- Closes the spring side of a small air cylinder and stops its piston.
- Datum: the cylinder's axis and its flat end face.
- Cylinder: 50 mm bore, opening to 51.2 at the face. M4 threads at x ±28, y ±18.
- Piston: 49.85 mm head, which lands on this part with up to 990 N at 6 bar.
- Spring: 14 mm outside, 10 inside, on the axis, resting on this part with 104 to 156 N.
- The spring side must breathe.
- Room: a pocket 73 wide, its lower wall 27.5 below the axis, with a cover 2.5 mm above the end face.
- 50 °C, dry air, 400 a year.

With only 2.5 mm under the cover, a flat sheet is the natural form: 2 mm stainless 304, laser-cut to 72 x 54 mm with 8.5 mm corners. It leaves 0.5 mm to the cover and 0.5 mm to the pocket's walls.

The piston's load goes to four countersunk M4 screws, about 250 N each. If the sheet bows, the piston's rim carries the load. That rim lies 8.4 mm inside the screws, so the bending lever is short.

The screw heads have to be flush. The 8 mm countersinks run into 5.1 mm holes, which leaves a land of about 0.5 mm under each head.

A 4 mm hole on the axis lets air in and out as the piston moves. It sits inside the spring's 10 mm bore, so the spring never covers it.

CAD program (build123d, mm):

```python
"""Lock cap."""

from build123d import *

WINDOW_R = 8.5
LOCK_CAP_W, LOCK_CAP_H, LOCK_CAP_T, LOCK_VENT_D = 72, 54, 2, 4
LOCK_SCREWS = [(x, z) for x in (-28, 28) for z in (-18, 18)]
SINK_D = 8
CLIP_HOLE = 5.1
DOWN = (Align.CENTER, Align.CENTER, Align.MAX)


def holes(places, d, depth):
    with Locations(*places):
        Cylinder(d / 2, depth, align=DOWN, mode=Mode.SUBTRACT)


def countersinks(places, d):
    with Locations(*places):
        Cone(1, d / 2, d / 2 - 1, align=DOWN, mode=Mode.SUBTRACT)


with BuildPart() as cap:
    with BuildSketch():
        RectangleRounded(LOCK_CAP_W, LOCK_CAP_H, WINDOW_R)
        Circle(LOCK_VENT_D / 2, mode=Mode.SUBTRACT)
    extrude(amount=LOCK_CAP_T)
    screws = [(x, y, LOCK_CAP_T) for x, y in LOCK_SCREWS]
    holes(screws, CLIP_HOLE, LOCK_CAP_T)
    countersinks(screws, SINK_D)

result = cap.part
```
